- Closes the rear of a servo motor over its resolver and connections; 3,000 a year.
- Datum: rear face of the stator, z to the rear, angles about the motor axis; cable side at 180°.
- Stator: 60 mm across flats, corners hollowed to 4.5 mm radius on a 70 mm circle for a screw key. A 1 mm rubber gasket lies on its rim and should be pressed to 0.8 mm.
- Two posts with M3 threads, 5.3 mm across at their ends, 28 mm from the axis at 30° and 210°, ending at z = 13.5.
- Tallest parts inside: screw heads to z = 14.6.
- Leads leave at 180° over about 10 mm of width, up to z = 13; they are already connected when the part goes on.
- Cable cap: seats 33 mm from the axis on two M2 screws, at z = 6.3 and 10.1 mm to each side. Cable pull 60 N.
- Must end before z = 20. Dust and oil mist; touchable, so earthed.

A thin cup with lugs and an odd outline is a die casting: A380 with about 2 mm of wall, drafted 1.3° outside and 2.5° inside, then painted. Being metal, it is earthed through its screws and the posts, but only where metal meets metal: the countersinks and the milled pads must be kept free of paint.

- **Outline:** follows the stator with its hollowed corners, so the key still reaches past.
- **Gasket squeeze:** two pads inside are milled to land on the posts. The posts stop the cover with its rim at z = 0.8, however hard the countersunk M3 screws are tightened.
- **Depth:** 16.2 mm. The inside clears the tallest screw heads by 0.4 mm, which is tight but keeps the motor short.
- **Lead notch:** 15 mm wide at its end, 12.7 mm deep and open at the rim, so the cover slides on over connected leads. A closed hole would mean threading the plugs.
- **Lugs:** one on each side of the notch, milled flat 3 mm outside the wall, with M2 threads. They set the cap's height and so the squeeze of its seal.

The part in CadQuery (millimetres):

```python
"""Rear cover. Here z = 0 is its rim, which lies 0.8 behind the stator's rear face."""

import math
import cadquery as cq

FRAME = 60
BOLT_CIRCLE = 70  # metric 60 mm gearhead and servo flange
FLAT_HALF = 16.5  # the motor's four flats end here
FLAT_CORNER_R = 3
SCOOP_R = 4.5  # corner relief round each flange screw
DRAFT_IN = 2.5
CLEAR = {2: 2.4, 3: 3.4, 4: 4.5, 5: 5.5}  # clearance holes, ISO 273 medium
HOUSING_LENGTH = 35
CASE_LENGTH = 25
MOTOR_Y = HOUSING_LENGTH + CASE_LENGTH
BRACKET_LENGTH = 12
STATOR_Y = MOTOR_Y + BRACKET_LENGTH
LAMINATION, LAMINATIONS = 0.5, 52
STACK = LAMINATION * LAMINATIONS  # stacked to this height within 0.25, by a sheet more or less
BACK_Y = STATOR_Y + STACK
TIE_CIRCLE = 56  # the two posts stand on it, at DOWEL_ANGLES
DOWEL_ANGLES = (30, 210)
POST_HEIGHT = 13.5
GASKET_FITTED = 0.8
COVER_Y, COVER_LENGTH, COVER_EDGE = BACK_Y + GASKET_FITTED, 16.2, 1.5
COVER_WALL, COVER_DRAFT = 2, 1.3
COVER_PAD, SPOT_FACE, SPOT_DEPTH = 7.4, 6, 0.3
COUNTERSINK = 6.9  # ISO 10642 M3
NOTCH_HALF, NOTCH_DEPTH = 7.5, 12.7  # open to the front, so that the cover slides on over the leads
CAP_LUG_HALF, CAP_LUG_LENGTH, CAP_LUG_HEIGHT = 12.2, 10, 3
CAP_SCREWS = [(5.5, side * 10.1) for side in (-1, 1)]


def polar(r, angle):
    return r * math.cos(math.radians(angle)), r * math.sin(math.radians(angle))


def around(circle, angles):
    return [polar(circle / 2, a) for a in angles]


def level(z):
    return cq.Workplane("XY", origin=(0, 0, z))


def motor_corner(inset=0):
    """One scooped corner of the motor, from the +x flat to the +y flat: three arcs (start, middle, end) joined by tangents."""
    centre, scoop = cq.Vector(FRAME / 2 - FLAT_CORNER_R, FLAT_HALF), cq.Vector(*polar(BOLT_CIRCLE / 2, 45))
    reach = scoop - centre
    turn = math.degrees(math.atan2(reach.y, reach.x) - math.acos((FLAT_CORNER_R + SCOOP_R) / reach.Length))
    shoulder = [(centre + cq.Vector(*polar(FLAT_CORNER_R - inset, a))) for a in (0, turn / 2, turn)]
    hollow = [(scoop + cq.Vector(*polar(SCOOP_R + inset, a))) for a in (180 + turn, 225, 270 - turn)]
    return [[(p.x, p.y) for p in shoulder], [(p.x, p.y) for p in hollow], [(p.y, p.x) for p in reversed(shoulder)]]


def motor_outline(inset=0):
    corner, arcs = motor_corner(inset), []
    for _ in range(4):
        arcs += corner
        corner = [[(-y, x) for x, y in arc] for arc in corner]
    outline = cq.Workplane("XY").moveTo(*arcs[-1][2])
    for start, middle, end in arcs:
        outline = outline.lineTo(*start).threePointArc(middle, end)
    return outline.close()


def slope(height, degrees):
    return height * math.tan(math.radians(degrees))


DOWELS = around(TIE_CIRCLE, DOWEL_ANGLES)
COVER_FLOOR = COVER_LENGTH - COVER_WALL
COVER_PAD_Z = BACK_Y + POST_HEIGHT - COVER_Y


def outlet_notch():
    """The leads' way through the cover's left wall, drawn from just outside it."""
    lean = slope(NOTCH_DEPTH, 3)
    return (
        cq.Workplane("YZ", origin=(-FRAME / 2 - 4, 0, 0))
        .polyline([(NOTCH_HALF + lean, 0), (NOTCH_HALF, NOTCH_DEPTH), (-NOTCH_HALF, NOTCH_DEPTH), (-NOTCH_HALF - lean, 0)])
        .close()
        .extrude(8)
        .edges("|X")
        .edges(">Z")
        .fillet(1)
    )


def cover_room():
    return motor_outline(COVER_WALL - 0.3).extrude(COVER_FLOOR, taper=DRAFT_IN).faces(">Z").edges().fillet(0.6)


def cover_pad(x, y):
    bottom = COVER_PAD_Z - SPOT_DEPTH
    height = COVER_FLOOR - bottom
    return (
        cq.Workplane("XY", origin=(x, y, bottom))
        .circle(COVER_PAD / 2 - slope(height, 8))
        .workplane(offset=height)
        .circle(COVER_PAD / 2)
        .loft()
    )


def cover_shell():
    shell = motor_outline().extrude(COVER_LENGTH, taper=COVER_DRAFT).faces(">Z").edges().fillet(COVER_EDGE)
    # the notch parts this block into the two lugs for the outlet's cap
    width = CAP_LUG_HEIGHT + 2
    block = cq.Sketch().rect(width, 2 * CAP_LUG_HALF).vertices().fillet(0.4)
    lugs = (
        cq.Workplane("XY")
        .placeSketch(block.moved(cq.Location((1.5 - FRAME / 2 - width / 2, 0, 0))))
        .extrude(CAP_LUG_LENGTH, taper=COVER_DRAFT)
    )
    shell = shell.union(lugs).cut(cover_room())
    for x, y in DOWELS:
        shell = shell.union(cover_pad(x, y))
    return shell.cut(outlet_notch())


OUTLET_SIDE = cq.Plane(origin=(-FRAME / 2, 0, 0), xDir=(0, 0, 1), normal=(-1, 0, 0))

# these seat on the posts and set the gasket's squeeze
spot_faces = level(COVER_PAD_Z - 2 * SPOT_DEPTH).pushPoints(DOWELS).circle(SPOT_FACE / 2).extrude(2 * SPOT_DEPTH)
cover = cover_shell().cut(spot_faces)
cover = cover.copyWorkplane(level(COVER_LENGTH)).pushPoints(DOWELS).cskHole(CLEAR[3], COUNTERSINK, 90)

# the lugs are milled flat and set the squeeze of the outlet's seal
lug_face = cq.Workplane(OUTLET_SIDE).workplane(offset=CAP_LUG_HEIGHT)
cover = cover.cut(lug_face.rect(FRAME, FRAME).extrude(2))
cover = (
    cover.copyWorkplane(cq.Workplane(OUTLET_SIDE).workplane(offset=CAP_LUG_HEIGHT))
    .pushPoints(CAP_SCREWS)
    .hole(2, CAP_LUG_HEIGHT + COVER_WALL + 1)  # M2
)

result = cover
```
